A float's bow arm locks to a craft's side rail by a sliding bolt that must snap in by itself when the arm is lowered past the rail's edge, and then hold it down against 100 N of lift. From the arm's end face, inward positive: the rail's outer face is at −4, with a 3 mm wall and an 11 mm hole; the arm's hook plate fills the 4 mm between, and has an 11 mm hole too; two dry polymer bushes of 10 bore lie from 0 to 5 and from 58 to 73; a hand stem with an M6 thread stands upright at 9 and draws the bolt back 8; and a coil spring of 10 outside diameter pushes with 13 N, filling the last 42 before the arm's closed end at 117. It works in sewage and grit, and thirty are needed a year.

The bolt is plain round bar, so I saw it from 316 stainless and grind it to 9.9 mm, which leaves 0.1 mm in the bushes. It is 85 mm long, from −10 to 75, where the spring takes over. Shot, it stands 6 mm past the rail's face; drawn back 8 mm, it clears the face by 2.

The nose is bevelled underneath, at 35 degrees to its end face. The rail's edge pushes it back as the arm comes down. The top side is left whole, because the rail's hole bears there when the float lifts.

An M6 thread goes right across the bolt at 9 for the stem. This is the weakest section, about 18 mm³. The lift acts some 8 mm outside the first bush's middle, so 100 N x 8 mm gives at most 45 MPa.

CAD program (build123d, mm):

```python
"""Latch bolt. The nose is bevelled underneath, so that it rides over the rail's edge when the bow is lowered; its top, which holds the float down, is whole.
Here z runs into the arm from its end face, and x points up."""

import math
from build123d import *

UP = (0, 0, 1)
HOOK_T = 4
BOLT_D = 10
BOLT_PLAY = 0.1
BOLT_L = 85
BOLT_NOSE = -10
BOLT_BEVEL = 35
STEM_Y = 9
STEM_D = 6


def cos(degrees):
    return math.cos(math.radians(degrees))


def sin(degrees):
    return math.sin(math.radians(degrees))


def tan(degrees):
    return math.tan(math.radians(degrees))


def spot(x, y, z, way=UP, across=None):
    """A place whose z points out of a hole, or up a screw's head."""
    return Location(Plane((x, y, z), x_dir=across, z_dir=way))


def radial(diameter, z, angles):
    return [spot(diameter / 2 * cos(a), diameter / 2 * sin(a), z, (cos(a), sin(a), 0)) for a in angles]


def raised(places, by):
    return [place * Pos(0, 0, by) for place in places]


def line_through(points, closed=False):
    """Straights through corners (x, y, z); a fourth number rounds that corner."""
    where, edges, ends = [Vector(*p[:3]) for p in points], [], []
    for k, point in enumerate(points):
        here = where[k]
        if len(point) < 4:
            ends.append((here, None, here))
            continue
        back, on = (where[k - 1] - here).normalized(), (where[(k + 1) % len(where)] - here).normalized()
        half = back.get_angle(on) / 2
        reach = point[3] / tan(half)
        ends.append((here + back * reach, here + (back + on).normalized() * (point[3] / sin(half) - point[3]), here + on * reach))
    for k, (start, middle, end) in enumerate(ends):
        if middle is not None:
            edges.append(Edge.make_three_point_arc(start, middle, end))
        following = ends[(k + 1) % len(ends)][0]
        if (closed or k + 1 < len(ends)) and (following - end).length > 1e-6:
            edges.append(Edge.make_line(end, following))
    return Wire(edges)


def outline(*points):
    """A face in XY through corners (x, y); a third number rounds that corner."""
    face = Face(line_through([(p[0], p[1], 0, *p[2:]) for p in points], closed=True))
    return face if face.normal_at().Z > 0 else -face


def turn(*points, mode=Mode.ADD):
    """Revolves a half section of (diameter, z) corners about Z."""
    revolve(Plane.XZ * outline(*[(p[0] / 2, *p[1:]) for p in points]), Axis.Z, mode=mode)


def drum(diameter, z0, z1, bore=0, mode=Mode.ADD):
    turn((bore, z0), (diameter, z0), (diameter, z1), (bore, z1), mode=mode)


def peg(places, diameter, depth, above=0, mode=Mode.ADD):
    with Locations(*raised(places, above)):
        Cylinder(diameter / 2, depth + above, align=(Align.CENTER, Align.CENTER, Align.MAX), mode=mode)


def hole(places, diameter, depth, above=0):
    peg(places, diameter, depth, above, Mode.SUBTRACT)


with BuildPart() as part:
    drum(BOLT_D - BOLT_PLAY, BOLT_NOSE, BOLT_NOSE + BOLT_L)
    split(bisect_by=Plane((-BOLT_D / 2, 0, -HOOK_T), z_dir=(sin(BOLT_BEVEL), 0, cos(BOLT_BEVEL))))
    hole(radial(BOLT_D, STEM_Y, (0,)), STEM_D, BOLT_D + 1, above=1)

result = part.part
```
